This is the frame of a four-rotor drone inside a 200 mm ball. Positions in mm from its centre, x to the side, y to the rear:

- Motors on top at (±37, ±37): base 15.7 across, four M2 screws from below at ±3.18 in x and y, and a 4.5 clear hole under the shaft.
- Clips to the ball, one M2 screw each: (0, -85.0), (±77.7, -35.8), (±58.0, 62.9). The ball's struts begin 6 beyond each screw.
- Controller above: four M2 screws on the axes, 18.0 out, each in a press nut with a 3.5 x 1 knurled shank.
- Battery tray below: four M2 screws at (±16, ±16). A service plug passes close over one of them.
- Rear light bar: two 2.05 mm pegs, pressed into the plate, at (±53.6, 57.4).
- Loads: 2.2 N up at each motor; a 3 m fall with a 0.17 kg frame.
- Air from the propellers must pass. Weight matters.
- 5,000 a year, by a shop that can't work carbon-fibre sheet.

The fall decides the material. I estimate 380 MPa in a 3 mm plate, to be confirmed by drop tests. Aluminium 7075-T6 bears 500 MPa and is light. Thrust is minor: 2.2 N x 52.3 mm on an 8 x 3 mm arm gives under 10 MPa.

The outline is only what joins the screws, so air passes. Two crossed 8 mm arms link the motors. Bars 5.5 mm wide run on from the motors to the five clips, and the front two meet in a V. The arms widen to 11 mm around the tray's screws, whose 4.5 mm countersinks would leave only 1.75 mm of metal each side of an 8 mm arm. Countersinking keeps the heads clear of the service plug. A 21 mm hole in the middle takes out 2.9 g.

Routing from flat sheet suits 5,000 a year without a press tool. All countersinks and nut seats are on the top face, so one set-up does everything. Inside corners are rounded to 1.8 mm for the cutter. Tumbling removes burrs before black anodising.

CAD program (build123d, mm):

```python
"""Main plate. x and y run from the ball's centre; z = 0 is the plate's underside, 16.0 below that centre."""

import functools
import math
from build123d import *

def sin(degrees):
    return math.sin(math.radians(degrees))


def cos(degrees):
    return math.cos(math.radians(degrees))


EDGE, LINK = 42, 34.5  # a pentagon's edge; the jointed edge between two pentagons
CROWN = 2.75
SEAT_TILT = math.degrees(math.atan(2))  # between the axes of two neighbouring segments
LEG_DROP = SEAT_TILT / 2
NODE_R = EDGE / (2 * sin(36))
APOTHEM = NODE_R * cos(36)
FACE_R = (LINK + 2 * EDGE) * sin(72) - EDGE * sin(LEG_DROP)  # ball's centre to a pentagon
CENTRE_Z = FACE_R + CROWN
M2_CLEAR = 2.2
SUNK_D = 4.5  # an ISO 10642 head
LOOP_IN = 0.35
CLIP_SCREW = 8.7
CLIP_SEATS = [(-90, 0), (-18, -10), (54, -10), (126, 10), (198, 10)]  # bearing from +x, and shift along the strut
CLIP_R = (FACE_R - LOOP_IN) * sin(SEAT_TILT) + APOTHEM * cos(SEAT_TILT)
CLIP_Z = CENTRE_Z - (FACE_R - LOOP_IN) * cos(SEAT_TILT) + APOTHEM * sin(SEAT_TILT)
CLIPS = [Rot(0, 0, bearing) * Pos(CLIP_R - CLIP_SCREW, shift, CLIP_Z) for bearing, shift in CLIP_SEATS]
TIPS = [(clip.position.X, clip.position.Y) for clip in CLIPS]
PLATE_T, PLATE_CORNER = 3, 1.8
DECK_Z = CLIP_Z + PLATE_T / 2
MOTOR_XY = 37
MOTOR_R = MOTOR_XY * math.sqrt(2)
BAR_W, TIP_D, MOTOR_PAD = 5.5, 7.5, 19
ARM_W, ROOT_W = 8, 11  # each arm widens round its standoff's screw
HUB_W, HUB_CORNER, HUB_HOLE = 34, 4.25, 21  # the plate's middle
PEG_D, PEG_AT = 2, 7  # holes for the tail bar's pegs, along the rear bars from their tips
SHAFT_RELIEF = 4.5
STANDOFF_XY = 16
MOTOR_PCD = 9
ROTORS = {"front left": (-45, -1, 208), "rear left": (45, 1, 275), "rear right": (135, -1, 273), "front right": (225, 1, 332)}
STACK = 25.5
BOARD_TURN = 45
SHANK_D = 3.5
SHANK_SEAT = 1.2
POSTS = [(STACK / math.sqrt(2) * cos(a), STACK / math.sqrt(2) * sin(a)) for a in (0, 90, 180, 270)]
MOTORS = [(MOTOR_R * cos(arm), MOTOR_R * sin(arm)) for arm, _, _ in ROTORS.values()]
STANDOFFS = [(STANDOFF_XY * i, STANDOFF_XY * j) for i, j in ((1, -1), (1, 1), (-1, 1), (-1, -1))]
REAR_BARS = [Pos(*MOTORS[k], DECK_Z) * Rot(0, 0, math.degrees(math.atan2(TIPS[k + 1][1] - MOTORS[k][1], TIPS[k + 1][0] - MOTORS[k][0]))) for k in (1, 2)]
PEGS = [tuple((bar * Pos(math.dist(MOTORS[1], TIPS[2]) - PEG_AT, 0, 0)).position)[:2] for bar in REAR_BARS]
MOTOR_HOLES = [(MOTOR_PCD / 2 * cos(a), MOTOR_PCD / 2 * sin(a)) for a in (45, 135, 225, 315)]


@functools.cache
def plate_outline():
    bars = [*zip(MOTORS, TIPS[1:]), (MOTORS[0], TIPS[0]), (MOTORS[3], TIPS[0])]
    with BuildSketch() as outline:
        RectangleRounded(HUB_W, HUB_W, HUB_CORNER, rotation=BOARD_TURN)
        for turn in (45, -45):
            Rectangle(2 * MOTOR_R, ARM_W, rotation=turn)
            SlotCenterToCenter(2 * math.hypot(*STANDOFFS[0]), ROOT_W, rotation=turn)
        with Locations(*MOTORS):
            RegularPolygon(MOTOR_PAD / 2, 8, major_radius=False, rotation=22.5)
        for start, end in bars:
            run = Vector(end) - Vector(start)
            with Locations(Vector(start) + run / 2):
                Rectangle(run.length, BAR_W, rotation=math.degrees(math.atan2(run.Y, run.X)))
        with Locations(*TIPS):
            Circle(TIP_D / 2)
        offset(amount=PLATE_CORNER)
        offset(amount=-PLATE_CORNER)  # out and in again rounds every inside corner for the cutter
    return outline.sketch


with BuildPart() as plate:
    extrude(plate_outline(), amount=PLATE_T)
    with Locations(*TIPS):
        Hole(M2_CLEAR / 2)
    with Locations(*PEGS):
        Hole(PEG_D / 2)
    with Locations((0, 0, PLATE_T)):
        with Locations(*POSTS):
            CounterBoreHole(M2_CLEAR / 2, SHANK_D / 2, SHANK_SEAT)
        with Locations(*STANDOFFS):
            CounterSinkHole(M2_CLEAR / 2, SUNK_D / 2, counter_sink_angle=90)
    with Locations(*MOTORS):
        Hole(SHAFT_RELIEF / 2)
        with Locations(*MOTOR_HOLES):
            Hole(M2_CLEAR / 2)
    Hole(HUB_HOLE / 2)

result = plate.part
```
